A removable plastic cover closes the rear of each big joint on a robot arm, and this seal keeps dust and splashes out of the electronics behind it (IP54, rooms up to 40 °C). Cover and housing meet in a plane tilted 15° from square to the joint axis: seen along that axis, the housing's rim runs from Ø108 to Ø116 and the cover's ledge from about Ø112 out to a lip of 117.9 mm bore, and with the screws tight the two faces stand 2 mm apart. The cover is thin and held at only four points, so the seal must close under light pressure, and it should stay with the cover when that comes off; 1,800 are needed a year.

Light pressure and a cast rim call for something soft, so I use closed-cell foam rather than solid rubber. At 3 mm thick it is squeezed by a third in the 2 mm gap.

Because the joint plane is tilted, a round seal wouldn't follow the rim. The gasket is an ellipse, 116.6 × 120.7 mm outside, which looks round along the joint axis. That leaves 0.65 mm a side to the cover's lip. The band is 3.3 mm wide on the short axis and reaches a little inside the ledge, so the full width of the ledge over the rim is used.

It is flat and of one thickness, so it is die cut from sheet. An adhesive back holds it on the ledge.

The model, in build123d:

```python
"""Large cap gasket."""

import math
from types import SimpleNamespace
from build123d import *

SEAM_SLANT = 15
CAP_LAP = 4
GASKET, GASKET_SQUEEZE, GASKET_WIDTH = 3, 1, 3.3  # closed-cell foam
RING_HEIGHT = 2.2
RING_FLOAT = 0.3
CIRCLIP_PLAY = 0.1
SHIM_RANGE = 0.6
FLAT_DEPTH = 0.5
WAVE_HUB = 6
WASHER_GAP = 1
BRAKE_PILOT = 1
WINDING_GAP = 0.5  # round the motor's end windings
SNAP_THICK = 1.2
SNAP_LAND = 1.3
DISC_HEIGHT, DISC_TRACK, READ_GAP, CHIP, HEAD_THICK = 4.5, 1, 0.5, 1, 1.2
DISC_COLLAR = 0.5
TUBE_HUB = 7
TUBE_LEDGE = 1.5
BOARD_THICK = 1.6
STRAP_WIDTH = 2.5
STRAP_PLAY = 0.1
SET_SCREW = 4
DISC_SCREW_Z = (DISC_HEIGHT - DISC_TRACK) / 2
LARGE = SimpleNamespace(
    name="Large", ratio=120, rated=135, peak=200, speed=150,
    barrel_d=117, nose_d=115, branch_d=114, branch_x=70, crease_z=-35, seam_z=45.5, blend=3,
    cap_top=80, cap_crown=0, cap_round=5, cap_roof=3, cap_recess=11, post_r=48, post_angles=(45, 135, 225, 315), post_m=5,
    face_z=-70.5, rim_d=111.6, rim_thick=4.5, land_d=111.6, band_d=114.4, band_z=-70.5, ring_d=117,
    bore_d=108, skirt_d=111.4, deck_thick=9, deck_bore=64, pilot_depth=3,
    spigot_d=90, spigot_length=7.5, spigot_bore=74, dish=4, spanner_room=8.3, pocket_back=5.5, lip_reach=2, lip_travel=1,
    hat_ring=85, spline_ring=67, pilot_ring=61, circlip=1.2, circlip_bore=22.9, circlip_land=1.7, circlip_back=3, circlip_lug=4.4,  # O-ring bores, DIN 471 24 x 1.2
    bolt_m=4, bolt_r=50, bolt_angles=(30, 60, 90, 120, 150, 210, 240, 270, 300, 330), bolt_length=12, bolt_depth=9.5, keyhole_turn=8, keyhole_eye=8.5,
    gear_z=-61, gear_d=110, gear_length=37, gear_pilot=84, hat_thick=3.3, race_length=26.5, race_d=88, roller=3,  # size 25 hat-type unit
    spline_d=85, spline_thick=10, wave_d=61.2, gear_r=51, spline_r=38.5, gear_screws=12, spline_screws=16,
    amps=11, brake_amps=0.15, stator_d=85, stator_bore=52, stack_z=-6.5, stack=20, winding=6, rotor_bore=28,
    shaft_d=25, bearing_d=37, bearing_width=7, seal_d=32, seal_width=4, front_bearing_z=-17, washer=0.4, snap_bore=24.2,  # 61805, snap ring SW 25
    carrier_d=106, carrier_top=21.5, carrier_flat=46, plate_top=26, lead_notch=14, lead_gauge=16, phases="UVW",
    stay_r=47.5, stay_angles=(30, 90, 150, 210, 270, 330),
    brake_d=72, brake_length=14, brake_r=32, brake_m=3, brake_sink=3, disc_d=50,
    tube_d=19, tube_bore=15, tube_grip=0.06, tip_seal=(22, 28, 4), tube_bearing=(17, 23, 4),  # 61703
    board_post=35, board_stud=15, cap_post=13, cap_stud=8,
    board_d=107, board_flats=((0, 39), (270, 42)), trunk_hole=14, bundle=5.3, grommet_d=8, anchor_span=17, anchor_beam=2.5,
    headers={"tube": ((-42, 3.75), 0, 2, 4), "branch": ((-2, -11.75), 0, 2, 4), "wrist": ((-38, -9), 0, 1, 2)})  # Nano-Fit: pin 1, turn, rows, pins
SMALL = SimpleNamespace(
    name="Small", ratio=100, rated=14, peak=35, speed=180,
    barrel_d=75.5, nose_d=74, branch_d=73, branch_x=49, crease_z=-26, seam_z=32.5, blend=2,
    cap_top=62, cap_crown=2.4, cap_round=3, cap_roof=2, cap_recess=9, post_r=30, post_angles=(60, 180, 300), post_m=3,
    face_z=-53.5, rim_d=73.4, rim_thick=3.5, land_d=71, band_d=73.4, band_z=-51, ring_d=74,
    bore_d=68, skirt_d=71, deck_thick=7, deck_bore=35, pilot_depth=2,
    spigot_d=54, spigot_length=7, spigot_bore=44, dish=2, spanner_room=6.8, pocket_back=4.7, lip_reach=1.3, lip_travel=0.7,
    hat_ring=49, spline_ring=37, pilot_ring=32, circlip=1, circlip_bore=15.2, circlip_land=1.5, circlip_back=2.2, circlip_lug=3.7,  # O-ring bores, DIN 471 16 x 1
    bolt_m=3, bolt_r=31, bolt_angles=tuple(22.5 + 45 * k for k in range(8)), bolt_length=10, bolt_depth=8, keyhole_turn=12, keyhole_eye=7.5,
    gear_z=-46.5, gear_d=70, gear_length=28.5, gear_pilot=48, hat_thick=2.8, race_length=19, race_d=52, roller=2,  # size 14 hat-type unit
    spline_d=50, spline_thick=6, wave_d=33.8, gear_r=32, spline_r=22, gear_screws=8, spline_screws=8,
    amps=2.8, brake_amps=0.1, stator_d=50, stator_bore=30, stack_z=-3, stack=8, winding=3.5, rotor_bore=19,
    shaft_d=17, bearing_d=26, bearing_width=5, seal_d=23, seal_width=3, front_bearing_z=-12.5, washer=0.3, snap_bore=16.4,  # 61803, snap ring SW 17
    carrier_d=67, carrier_top=10.5, carrier_flat=27.5, plate_top=14, lead_notch=10, lead_gauge=22, phases="WVU",
    stay_r=29, stay_angles=(40, 140, 220, 320),
    brake_d=46, brake_length=12, brake_r=20, brake_m=2.5, brake_sink=2, disc_d=30,
    tube_d=11, tube_bore=8, tube_grip=0.04, tip_seal=(14, 20, 3), tube_bearing=(10, 15, 4),  # 61700
    board_post=32, board_stud=10, cap_post=10, cap_stud=6,
    board_d=67.5, board_flats=((0, 19.5), (225, 25.5)), trunk_hole=7, bundle=3.5, grommet_d=5.5, anchor_span=11, anchor_beam=1.2,
    headers={"tube": ((-28.2, 8.8), -15, 1, 2), "branch": ((-10.5, -8.5), -12, 1, 2), "motor": ((8, 16), 0, 1, 3)})
for j in (LARGE, SMALL):  # the stack along the axis, from the output to the cap
    j.bolt_z = j.face_z + j.rim_thick
    j.nose_z = j.gear_z + RING_FLOAT + RING_HEIGHT
    j.boss_z = j.gear_z + j.hat_thick - 1.5
    j.tube_z = j.face_z + j.dish + TUBE_LEDGE
    j.tip_seal_z = j.boss_z + TUBE_HUB
    j.tip_z = j.tip_seal_z + 0.5
    j.spline_z = j.gear_z + j.gear_length
    j.deck_z = j.spline_z + j.deck_thick
    j.sunk_z = j.deck_z - j.bolt_m - 0.5
    j.floor_z = j.front_bearing_z + j.bearing_width
    j.plate_z = j.carrier_top - 1.5
    j.lead_z = j.stack_z + j.stack + j.winding / 2
    j.trough_z = j.stack_z - j.winding - WINDING_GAP
    j.wave_z = j.spline_z - j.spline_thick - WAVE_HUB
    j.circlip_z = j.wave_z - j.circlip - CIRCLIP_PLAY
    j.wave_seat_z = j.circlip_z - j.circlip_land
    j.pilot_ring_z = (j.spline_z + j.deck_z) / 2
    j.brake_z = j.plate_top - BRAKE_PILOT
    j.rear_bearing_z = j.brake_z - j.bearing_width  # the fixed bearing: the brake shuts in its outer ring, a circlip its inner ring
    j.snap_z, j.brake_hub_z = j.brake_z - CIRCLIP_PLAY, j.brake_z + SNAP_THICK + SNAP_LAND
    j.washer_z = j.front_bearing_z - WASHER_GAP
    j.brake_top = j.brake_z + j.brake_length
    j.disc_z = j.brake_top + 0.3
    j.shaft_top = j.disc_z + DISC_HEIGHT
    j.head_z = j.shaft_top + READ_GAP + CHIP
    j.output_disc_z = j.head_z + HEAD_THICK + CHIP + READ_GAP
    j.output_screw_z = j.output_disc_z + DISC_HEIGHT - DISC_SCREW_Z
    j.tube_bearing_z = j.output_disc_z + DISC_HEIGHT + DISC_COLLAR
    j.bridge_top = j.tube_bearing_z + j.tube_bearing[2]
    j.tube_top = j.bridge_top - SHIM_RANGE
    j.board_z = j.plate_top + j.board_post
    j.strap_z = j.board_z + BOARD_THICK + j.anchor_beam + STRAP_PLAY + STRAP_WIDTH / 2
    j.grommet_length = STRAP_WIDTH + j.anchor_beam
    j.seat_z = j.board_z + BOARD_THICK + j.cap_post
    j.rim_z = j.seam_z + CAP_LAP - (GASKET - GASKET_SQUEEZE) / math.cos(math.radians(SEAM_SLANT))
    j.end_d, j.shaft_bore = j.shaft_d - 1, j.tube_d + 1
    j.across_flats = j.end_d - 2 * FLAT_DEPTH
    j.shaft_bearing, j.shaft_seal = (j.shaft_d, j.bearing_d, j.bearing_width), (j.shaft_d, j.seal_d, j.seal_width)
    j.tip_d, j.tube_seat, j.tube_foot = j.tip_seal[0], j.tube_bearing[0], j.tube_d - 1
    j.motor_shim, j.output_shim = (j.end_d, j.end_d + 5), (j.tube_seat, j.tube_d + 1)
    j.output_hub_r, j.disc_room = j.tube_seat / 2 + SET_SCREW, j.disc_d / 2 + 1
    j.head_width, j.bridge_width = 2 * j.output_hub_r + 3, 2 * j.output_hub_r + 5
    j.eye_room = j.bolt_r * math.sin(math.radians(j.keyhole_turn)) + j.keyhole_eye / 2 + 0.1
    j.pillar_turn = math.degrees(math.asin(j.eye_room / j.gear_r) - math.asin(j.spanner_room / j.gear_r)) / 2  # the reducer's screws stand midway between the pockets
    j.gear_angles = [j.bolt_angles[0] + j.pillar_turn + 360 * (k - 0.5) / j.gear_screws for k in range(j.gear_screws)]
    j.spline_angles = [360 * (k + 0.5) / j.spline_screws for k in range(j.spline_screws)]


def gasket_edges(j):
    """Half axes of the gasket's outer and inner edge."""
    return [(r / math.cos(math.radians(SEAM_SLANT)), r) for r in (j.barrel_d / 2 - 0.2, j.barrel_d / 2 - 0.2 - GASKET_WIDTH)]


j = LARGE

outer, inner = gasket_edges(j)
with BuildPart() as gasket:
    with BuildSketch():
        Ellipse(*outer)
        Ellipse(*inner, mode=Mode.SUBTRACT)
    extrude(amount=GASKET)

result = gasket.part
```
